- Steadies a lifting slider sideways inside a sheet-steel mast. It should touch only when the slider is pulled aside.
- Sits on the outer face of the slider's steel cheek, 4.8 thick, which has two 6.6 mm holes, 18 apart in height. Datum: the point between them.
- The mast's side wall is 30.7 mm from the cheek's face. A second wall, square to it, is 22 mm from the line of the holes. The corner between them has an inside radius of 2.6.
- Play of a little under 1 mm is wanted to both walls.
- Load up to about 130 N on the side wall, sliding at up to 60 mm/s.
- Painted steel, dry and dusty; no grease.
- Must come off with common tools. 1,200 a year.

A block that fills the mast's corner can guide against both walls at once. Acetal slides dry on paint, and milling from plate suits the number.

The block is 29.9 thick and reaches 21.2 from the holes, which leaves 0.8 to either wall. It is 42 high and runs 11 back past the holes. After chamfers and screw holes over 700 mm² of face is left, so 130 N presses with less than 0.2 MPa.

The face's edges have a 2.5 mm chamfer. With a square edge, the block would ride on the mast's bend before its face met the wall.

Two M6 screws hold it. Their 13 mm counterbores take a washer and leave 10 mm of acetal to clamp. The heads then lie some 12 mm under the rubbing face, so they can't reach the mast however far the pad wears in service.

The part in build123d (millimetres):

```python
"""Slider pad."""

from build123d import *

MAST_T = 2.28
CLEAR = {5: 5.5, 6: 6.6, 8: 9, 10: 11, 12: 13}  # clearance holes
MAST_W = 176
MAST_IN = MAST_W / 2 - MAST_T
SLIDER_W = 110
SLIDER_ROLLER_D = 44
PAD_PLAY, PAD_H, PAD_SCREWS, PAD_SINK, PAD_CHAMFER = 0.8, 42, 18, 13, 2.5
PAD_T, PAD_REACH, PAD_SEAT = MAST_IN - SLIDER_W / 2 - PAD_PLAY, SLIDER_ROLLER_D / 2 - PAD_PLAY, 10

with BuildPart() as pad:
    with BuildSketch():
        with Locations((PAD_REACH, 0)):
            RectangleRounded(PAD_REACH + 11, PAD_H, 4, align=(Align.MAX, Align.CENTER))
    extrude(amount=PAD_T)
    chamfer(pad.faces().sort_by(Axis.Z)[-1].edges(), PAD_CHAMFER)
    with Locations((0, 0, PAD_T)):
        with GridLocations(0, PAD_SCREWS, 1, 2):
            CounterBoreHole(CLEAR[6] / 2, PAD_SINK / 2, PAD_T - PAD_SEAT)

result = pad.part
```
